Job: squeeze a rubber bush round a motor's power cable so that it seals to IP65, and keep the cable in when somebody pulls on it with 50 N.

Datum is the mouth of the cable box's round boss, 16.5 mm across, measuring inward. The boss has an M12 × 1 female thread, 6.8 mm deep. The bush sits against a shoulder at 10.5 mm. It is 10.8 mm outside, 7.8 mm inside and 5 mm long, and should end up 4 mm long. A steel washer, 0.5 mm thick with an 8 mm hole, lies between your part and the bush. A sleeve crimped on the cable sits behind the bush and pushes on it when the cable is pulled. The cable is 7.8 mm thick, runs through the middle and must not be scraped or twisted.

It is tightened once at the factory with a spanner. Expect oil and splashes. 40,000 a year.

For the bush to end at 4 mm, the tip must stand 10.5 − 4 − 0.5 = 6.0 mm inside the boss. The threaded shank is 6.3 mm long, so 0.3 mm stays free under the head and the rubber takes the tightening force.

It is moulded in PA6 with 30% glass, thread included. Two mould halves form the thread, so no machining follows. A 0.7 mm chamfer at the tip helps it start.

The bore is 8.0 mm at the tip and widens to 8.3 mm at the head, which clears a straight cable and lets the core pin draw out through the head. At the head's face the same pin forms a 0.8 mm radius: a sharp edge there, only 0.25 mm from the cable, would scrape a cable that bends. 0.5 mm of flat face remains between the radius and the pockets. About 1.3 mm of wall remains under the thread. The washer slides on the tip, so the bush is pressed and not twisted.

The head is an octagon, 14.8 mm across flats and 2.5 mm thick. It stays inside the 16.5 mm boss, and a spanner finds a new grip every 45°. Its face has eight small round pockets.

CAD program (CadQuery, mm):

```python
"""Gland screw. Origin under its octagonal head; the shank runs along +z, and its thread is moulded."""

import math

import cadquery as cq

GLAND_AF = 14.8
GLAND_HEAD_T = 2.5
GLAND_THREAD = 12
GLAND_THREAD_L = 6.3
PLASTIC_DRAFT = 1
POWER_D = 7.8

shank = (
    cq.Workplane("XY")
    .circle(GLAND_THREAD / 2)
    .extrude(GLAND_THREAD_L)
    .faces(">Z")
    .edges()
    .chamfer(0.7)
)

head = (
    cq.Workplane("XY")
    .polygon(8, GLAND_AF / math.cos(math.pi / 8))
    .extrude(-GLAND_HEAD_T, taper=PLASTIC_DRAFT)
    .faces("<Z")
    .edges()
    .chamfer(0.3)
)

bore = (
    cq.Workplane("XZ")
    .polyline([
        (0, -GLAND_HEAD_T),
        (POWER_D / 2 + 0.25, -GLAND_HEAD_T),
        (POWER_D / 2 + 0.1, GLAND_THREAD_L),
        (0, GLAND_THREAD_L),
    ])
    .close()
    .revolve(360, (0, 0), (0, 1))
)

pockets = (
    cq.Workplane("XY", origin=(0, 0, -GLAND_HEAD_T))
    .polarArray(6.1, 0, 360, 8)
    .circle(0.65)
    .extrude(1.5)
)

screw = shank.union(head).cut(bore)
# the cable bends over the bore's edge in the head's face
screw = screw.faces("<Z").edges("%CIRCLE").fillet(0.8)
screw = screw.cut(pockets)

result = screw
```
